- First gear of a small servo's reduction, on the motor's shaft. It must give 4.8:1.
- Datum: the motor's front face, z = 0, on the shaft's axis.
- Motor shaft: 1.5 mm, plain, ending at z 2.3. A fixed collar, 5 mm across, surrounds it up to z 0.7.
- Mating wheel: acetal, 48 teeth, module 0.3, 20°, profile shift +0.7. Its axis is 9.0 mm away; its teeth run from z 1.0 to 2.0.
- Room: a 5.05 mm bore, which the motor's collar and the pinion enter together, closed at z 2.6.
- Load: 9 mN m at stall; 19,400 rpm free. Greased, sealed from water.
- Quantity: 20,000 a year.

A ratio of 4.8 against 48 teeth means 10 teeth. So few would be deeply undercut, so the profile is shifted outward by +0.3. Together with the wheel's +0.7 this also fills the 9.0 mm centres, which are 0.3 mm more than the unshifted pair would need.

The tooth force is small, 9 mN m / 1.55 mm = 5.8 N, and the mate is plastic. Brass carries that without hardening and turns and hobs cleanly from bar.

The bore is 1.48 mm, a 0.02 mm press on the shaft. It leaves about 0.47 mm of metal under the tooth roots. The pinion is 1.4 mm long: flush with the shaft's end, it covers the wheel's whole face and stays 0.2 mm above the motor's collar. At 3.78 mm over the tips it passes the 5.05 mm bore.

The part in FreeCAD (millimetres):

```python
"""Motor pinion. Its lower end lies on z = 0 here, which is z 0.9 from the brief's datum, the motor's front face."""

import math
import FreeCAD as App
import Part
from FreeCAD import Vector

MOTOR_PINION = (0.3, 10, 0.3, 0.02)
PRESSURE_ANGLE = 20
MOTOR_SHAFT_D = 1.5
MOTOR_PINION_L, MOTOR_PINION_PRESS = 1.4, 0.02
SIDES = (-1, 1)


def polar(r, angle):
    return Vector(r * math.cos(angle), r * math.sin(angle), 0)


def tip_d(gear):
    module, teeth, shift, _ = gear
    return module * (teeth + 2 + 2 * shift)


def gear_outline(gear):
    """Involute spur teeth with rounded roots, one tooth on +x."""
    module, teeth, shift, backlash = gear
    alpha, pitch = math.radians(PRESSURE_ANGLE), module * teeth / 2
    base, tip, root = pitch * math.cos(alpha), tip_d(gear) / 2, pitch + module * (shift - 1.25)
    foot = root + 0.2 * module
    start = max(base, foot)
    involute = lambda a: math.tan(a) - a
    thickness = module * (math.pi / 2 + 2 * shift * math.tan(alpha)) - backlash
    half = lambda r: thickness / (2 * pitch) + involute(alpha) - involute(math.acos(min(base / r, 1)))
    radii = [start + (tip - start) * (k / 4) ** 1.5 for k in range(5)]
    step = 2 * math.pi / teeth
    edges = []
    for at in (k * step for k in range(teeth)):
        for side in SIDES:
            flank = Part.BSplineCurve()
            flank.interpolate([polar(r, at + side * half(r)) for r in radii])
            edges.append(flank.toShape())
            if start > foot:
                edges.append(Part.LineSegment(polar(foot, at + side * half(start)), polar(start, at + side * half(start))).toShape())
        edges.append(Part.Arc(polar(tip, at - half(tip)), polar(tip, at), polar(tip, at + half(tip))).toShape())
        edges.append(Part.Arc(polar(foot, at + half(start)), polar(root, at + step / 2), polar(foot, at + step - half(start))).toShape())
    return Part.Face(Part.Wire(Part.sortEdges(edges)[0]))


gear = MOTOR_PINION
length = MOTOR_PINION_L
bore = MOTOR_SHAFT_D - MOTOR_PINION_PRESS

part = gear_outline(gear).extrude(Vector(0, 0, length))
part = part.cut(Part.makeCylinder(bore / 2, length + 2, Vector(0, 0, -1)))

result = part
Part.show(result)
```
